Two beams carry the instrument case ahead of a polar rover's welded aluminium frame, one under each main rail; four are needed a year. All positions run forward from the front end of the rail, which is 40 mm wide. The case rests level with the rail's underside on two M6 screws, at 90 and 350 mm, each in a welded-in sleeve of 12 mm outside diameter. A cross tie meets the beam at 278 mm and a tow eye hangs below it at 220 mm.

Loaded, the case weighs 25 kg, shared by both beams, and bumps treble that. The tow line pulls 1.7 kN level on each side, 70 mm below the rail's underside. Ahead, the case's front wall stands at 410 mm. Behind, a washer under the rail begins 68.5 mm back from its end, and the beam's open end takes a plastic cap with a 3 mm head. It lives in snow.

The beam is a cantilever that must be welded under the rail, so I take 6061 square tube, 40 x 40 x 3, as wide as the rail. It is sawn to 455 mm and drilled in a jig.

It reaches 390 mm ahead of the rail, 40 mm past the front screw and 20 short of the case's front wall. Behind, it laps the rail by 65 mm. With the cap's head that makes 68, just short of the washer.

In a bump each beam carries 25 x 9.81 x 3 / 2 = 368 N. With the case's middle about 220 mm out, that is 81 N m, and a section modulus of about 5,000 mm³ gives 16 MPa. The tow line pulls 50 mm below the beam's mid-height, which by itself makes 1.7 kN x 50 mm = 85 N m. At the rear screw's hole, where the modulus is about 3,700 mm³, that and the pull itself come to 28 MPa. Both are low enough for welded 6061. Two 12.2 mm holes go through from top to bottom for the sleeves.

The part in build123d (millimetres):

```python
"""Outrigger, drawn along x about its middle, with +x to the rear and z up: the rail's front end lies at x = 162.5.

OUTRIGGER_X and CASE_X are places along the rover, also with +x to the rear; there the rail's front end is at -580.
"""

from build123d import *

TUBE = 40
TUBE_WALL = 3
SLEEVE_HOLE = {6: 12.2, 8: 16.25}
OUTRIGGER_X = (-970, -515)
CASE_X = -800
CASE_BOLT_X = 130
ENDS = (-1, 1)
DOWN = (Align.CENTER, Align.CENTER, Align.MAX)


def box_section(width, height, wall):
    with BuildSketch(Plane.YZ) as section:
        RectangleRounded(width, height, wall)
        Rectangle(width - 2 * wall, height - 2 * wall, mode=Mode.SUBTRACT)
    return section.sketch


def top(z):
    return Plane.XY.offset(z)


def drill(face, points, d, depth):
    with Locations(face), Locations(*points):
        Cylinder(d / 2, depth, align=DOWN, mode=Mode.SUBTRACT)


OUTRIGGER_L = OUTRIGGER_X[1] - OUTRIGGER_X[0]
OUTRIGGER_HOLES = [CASE_X + i * CASE_BOLT_X - sum(OUTRIGGER_X) / 2 for i in ENDS]
length = OUTRIGGER_L
holes = OUTRIGGER_HOLES
section = (TUBE, TUBE, TUBE_WALL)
d = SLEEVE_HOLE[6]

with BuildPart() as tube:
    extrude(box_section(*section), length / 2, both=True)
    if holes:
        drill(top(section[1] / 2), [(x, 0) for x in holes], d, section[1])

result = tube.part
```
